A cable chain on an overhead loader lies in steel troughs 65 mm wide and 1.57 m long, and each trough needs a foot under either end to fasten it to a cross tie. The tie is a tube 80 mm wide with a 5 mm wall, shared by two troughs, so each foot has half of it. The tie has M5 threads 20 mm from its centre line and 45 mm either side of the trough's middle, for M5 x 12 screws put in from above. A trough with its chain weighs under 20 kg. Two hundred and forty feet are needed a year.

The load is small, so reach for a screwdriver and fit decide the shape. A flat S235 plate is welded across the underside of the trough and sticks out on both sides, where its screws can be driven from above without emptying the trough.

It is 110 mm long. The holes, 90 mm apart, lie 12.5 mm outside the trough's walls, so the 8.5 mm screw heads clear them, and 10 mm remain to each end. The width is 35 mm, which leaves 5 mm between neighbouring feet on the shared tie.

At 5 mm thick, an M5 x 12 screw passes through it and the whole 5 mm wall of the tie. The holes are 6 mm, since trough and ties are both welded and do not line up exactly. Laser cutting makes outline and holes in one go.

CAD program (OpenSCAD, mm):

```openscad
// Trough foot.

$fn = 96;

COARSE_5 = 6;  // where weldments are screwed to each other
TROUGH_FOOT = [35, 110, 5];
TROUGH_SCREWS = 90;

eps = 0.01;

function pair(pitch) = [-pitch / 2, pitch / 2];

// A plate or flat bar on z = 0; holes are [diameter, places], right through.
module plate(size, holes = []) {
    difference() {
        translate([-size.x / 2, -size.y / 2, 0])
            cube(size);
        for (hole = holes, place = hole[1])
            translate([place.x, place.y, -eps])
                cylinder(d = hole[0], h = size.z + 2 * eps);
    }
}

plate(TROUGH_FOOT, [[COARSE_5, [for (y = pair(TROUGH_SCREWS)) [0, y]]]]);
```
